At the front of a glass cutting table a T10 toothed belt, 40 mm wide, turns back over this idler, which also has to keep the belt in its lane by a rib, 6 mm wide and 4 mm high, along the middle of its toothed side. The idler runs on a double-row ball bearing, 20 x 47 x 20.6 mm, centred on the belt and carried by a standing axle between supports 48 mm apart; to run level onto the slide strips behind, which lie 65.9 mm above the idler's axis, the belt's tooth tips must rest on a diameter of 131.8 mm. The load is up to 1.5 kN at 93 rpm in glass dust, the whole conveyor is raised and lowered for each sheet, and 160 idlers are made a year.

An idler drives nothing, so it needs no teeth: the belt's tooth tips ride on a plain turned rim. The width of 42 mm covers the belt and leaves 3 mm to each support. A groove 7 mm wide and 5 mm deep guides the rib with half a millimetre at each side and does not carry it.

The pulley turns under a load that stays in one direction, so the bearing's outer ring must not creep. Its seat is bored 0.02 mm under size for a press fit. A lip, 10.7 mm thick with a 40 mm bore, stops the bearing exactly in the middle, and the other side is open for pressing it in.

Aluminium 6061-T6 keeps the solid body to 1.3 kg, where steel would weigh 3.9 kg and be lifted with every sheet. It is anodised.

The part in OpenSCAD (millimetres):

```openscad
// Idler pulley.

$fn = 180;

SEAT_PRESS = 0.02;
BEARING_3204_OUTSIDE = 47;
BEARING_3204_WIDTH = 20.6;
PULLEY_D = 131.8;
PULLEY_W = 42;
BELT_GROOVE = [7, 5];  // width, depth
EDGE = 1;
SHOULDER_R = 20;

// A table belt's pulley, with the groove that tracks the belt.
module idler_pulley_profile() {
    seat = (BEARING_3204_OUTSIDE - SEAT_PRESS) / 2;
    rim = PULLEY_D / 2;
    h = PULLEY_W / 2;
    half = BELT_GROOVE[0] / 2;
    root = rim - BELT_GROOVE[1];

    polygon([
        [SHOULDER_R, -h],
        [rim - EDGE, -h],
        [rim, EDGE - h],
        [rim, -half],
        [root, -half],
        [root, half],
        [rim, half],
        [rim, h - EDGE],
        [rim - EDGE, h],
        [seat + EDGE, h],
        [seat, h - EDGE],
        [seat, -BEARING_3204_WIDTH / 2],
        [SHOULDER_R, -BEARING_3204_WIDTH / 2]
    ]);
}

rotate_extrude()
    idler_pulley_profile();
```
